A pool cleaner rolls on two tyres of 200 mm diameter, each giving about 3.5 N of pull on wet tile or plaster, and up to 4.2 N m if it jams. The wheel's rim is 174 mm across up to 26.3 mm from its inner face, then steps down to 164 mm up to its outer face at 30 mm; 36 keys, 2.4 mm wide and 2 mm high, stand on the rim from 20 to 26.3 mm. Once a turn the tyre must lift its side of the cleaner by at least 5 mm, to free it from drains and corners. It must go on without glue and withstand chlorine and sun. Yearly need: 60,000.

Going on without glue means stretching over the rim and its keys, so the tyre is moulded in TPU. The bore is up to 0.7 mm under the rim's radius and grips when fitted. A lip covers the rim's outer step and locates the tyre sideways.

Thirty-six slots match the keys. A jam puts 4.2 N m / 0.088 m = 48 N on them, or 1.3 N each, so the drive does not depend on friction. The slots are closed toward the inner face, and the soft tyre strips off the mould core over those ends.

For grip, cross ribs stand up to 7 mm above the 93 mm tread radius, tapering from about 2.8 to 1.8 mm so that they bend without folding at the root. Long and short ribs alternate at a 3° pitch.

One block, 14 mm wide, takes the place of three ribs and reaches 106 mm radius: a 6 mm lift. Two windows through it keep its walls thin and let it yield.

CAD program (build123d, mm):

```python
"""Tyre."""

import math
from build123d import *

DRAFT = math.tan(math.radians(0.6))
TYRE_R, TREAD_R, RIM_R, FACE_R = 100, 93, 87, 82
WHEEL_W = 30
RIBS, RIB_ROOT, RIB_TIP, RIB_SHOULDER = 120, 2.8, 1.8, 6      # long and short ribs take turns
SHORT_RIB_IN, SHORT_RIB_DROP = 2.5, 0.5
BLOCK_R, BLOCK_W, BLOCK_WINDOW = 106, 14, (5.5, 3.6)
LIP_Z, STRETCH = 26.3, 0.7      # the tyre is stretched so far over the rim
KEYS, KEY_W, KEY_H, KEY_Z = 36, 2.4, 2, 20                      # rim teeth that key into the tyre


def chain(*runs):
    """A closed outline through runs of points: a list is straight from point to point, a tuple is a curve."""
    edges, ends = [], []
    for run in runs:
        points = [Vector(p) for p in run]
        edges.append([Edge.make_spline(points)] if isinstance(run, tuple) else [Edge.make_line(a, b) for a, b in zip(points, points[1:])])
        ends.append((points[0], points[-1]))
    for k, (_, last) in enumerate(ends):
        first = ends[(k + 1) % len(ends)][0]
        if (first - last).length > 1e-6:
            edges[k].append(Edge.make_line(last, first))
    return Wire([e for run in edges for e in run])


def profile(*runs):
    """The sketch of an (r, z) outline."""
    return Plane.XZ * Face(chain(*runs))


def sections(outline, *levels, on=Plane.XY):
    """The sketches of a drafted prism: outline(grow) at each (height, grow)."""
    return [on.offset(z) * Face(outline(grow)) for z, grow in levels]


def grown(corners, grow):
    """The corners of a polygon whose sides are moved out."""
    corners = [Vector(p) for p in corners]
    pairs = list(zip(corners, corners[1:] + corners[:1]))
    hand = math.copysign(1, sum(a.cross(b).Z for a, b in pairs))
    normals = [Vector(b.Y - a.Y, a.X - b.X).normalized() * hand for a, b in pairs]
    return [p + (m + n) / (1 + m.dot(n)) * grow for p, m, n in zip(corners, normals[-1:] + normals, normals)]


def faceted(corners, *levels, on=Plane.XY):
    """A drafted prism with flat sides: the polygon, grown, at each (height, grow)."""
    rings = [[on.from_local_coords(p + Vector(0, 0, z)) for p in grown(corners, grow)] for z, grow in levels]
    sides = [[a[k - 1], a[k], b[k], b[k - 1]] for a, b in zip(rings, rings[1:]) for k in range(len(corners))]
    return Solid(Shell([Face(Wire.make_polygon(side)) for side in [rings[0], *sides, rings[-1]]]))


def across(outline, half):
    """The prism of an (x, z) outline from y = -half to half."""
    return Solid.extrude(Plane.XZ.offset(-half) * Face(outline), (0, -2 * half, 0))


def corners_of(x0, x1, y0, y1):
    return [(x0, y0), (x1, y0), (x1, y1), (x0, y1)]


def oblong(x0, x1, y0, y1):
    x0, x1, y0, y1 = *sorted((x0, x1)), *sorted((y0, y1))
    return lambda g: chain([(x0 - g, y0 - g), (x1 + g, y0 - g), (x1 + g, y1 + g), (x0 - g, y1 + g)])


def rib(inset, top):
    side = chain([(TREAD_R - 1, inset - 1), (top - 1, inset - 1), (top, SHORT_RIB_IN), (top - 0.25, WHEEL_W - RIB_SHOULDER - inset),
                            (top - 2, WHEEL_W - RIB_SHOULDER / 3 - inset), (TREAD_R - 1, WHEEL_W - inset)])
    wedge = [(TREAD_R - 2, -RIB_ROOT / 2), (TYRE_R + 1, -RIB_TIP / 2), (TYRE_R + 1, RIB_TIP / 2), (TREAD_R - 2, RIB_ROOT / 2)]
    return across(side, RIB_ROOT) & faceted(wedge, (-2, 0.1), (SHORT_RIB_IN, 0.16), (WHEEL_W + 1, 0.16 - DRAFT * WHEEL_W))
long, short = rib(0, TYRE_R), rib(SHORT_RIB_IN, TYRE_R - SHORT_RIB_DROP)

def lug(grow):
    square = Face(oblong(TREAD_R - 1.5, BLOCK_R, -BLOCK_W / 2, BLOCK_W / 2)(grow))
    return square.fillet_2d(2.5, square.vertices().group_by(Axis.X)[-1]).outer_wire()
with BuildPart() as tyre:
    revolve(profile([(RIM_R - STRETCH + 0.3, -1), (TREAD_R + 0.2, -1), (TREAD_R + 0.3, SHORT_RIB_IN), (TREAD_R, WHEEL_W - 1.5), (TREAD_R - 1.5, WHEEL_W + 0.2),
                     (FACE_R + 0.1, WHEEL_W + 0.2), (FACE_R + 0.2, LIP_Z), (RIM_R - STRETCH, LIP_Z)]), Axis.Z)
    add([(long if k % 2 == 0 else short).rotate(Axis.Z, k * 360 / RIBS) for k in range(2, RIBS - 1)])
    # the raised block lifts the cleaner over drains and out of corners
    loft(sections(lug, (-1, -0.1), (SHORT_RIB_IN, 0), (WHEEL_W - 1.8, -DRAFT * WHEEL_W)), ruled=True)
    for way in (1, -1):
        window = oblong(BLOCK_R - 3 - BLOCK_WINDOW[0], BLOCK_R - 3, way, way * (1 + BLOCK_WINDOW[1]))
        loft(sections(window, (-2, -DRAFT * WHEEL_W / 2), (WHEEL_W, DRAFT * WHEEL_W / 2)), ruled=True, mode=Mode.SUBTRACT)
    slot = faceted(corners_of(RIM_R - 2, RIM_R + KEY_H, -KEY_W / 2, KEY_W / 2), (KEY_Z - 0.1, DRAFT * (LIP_Z - KEY_Z)), (LIP_Z, 0))
    with PolarLocations(0, KEYS):
        add(slot, mode=Mode.SUBTRACT)

result = tyre.part
```
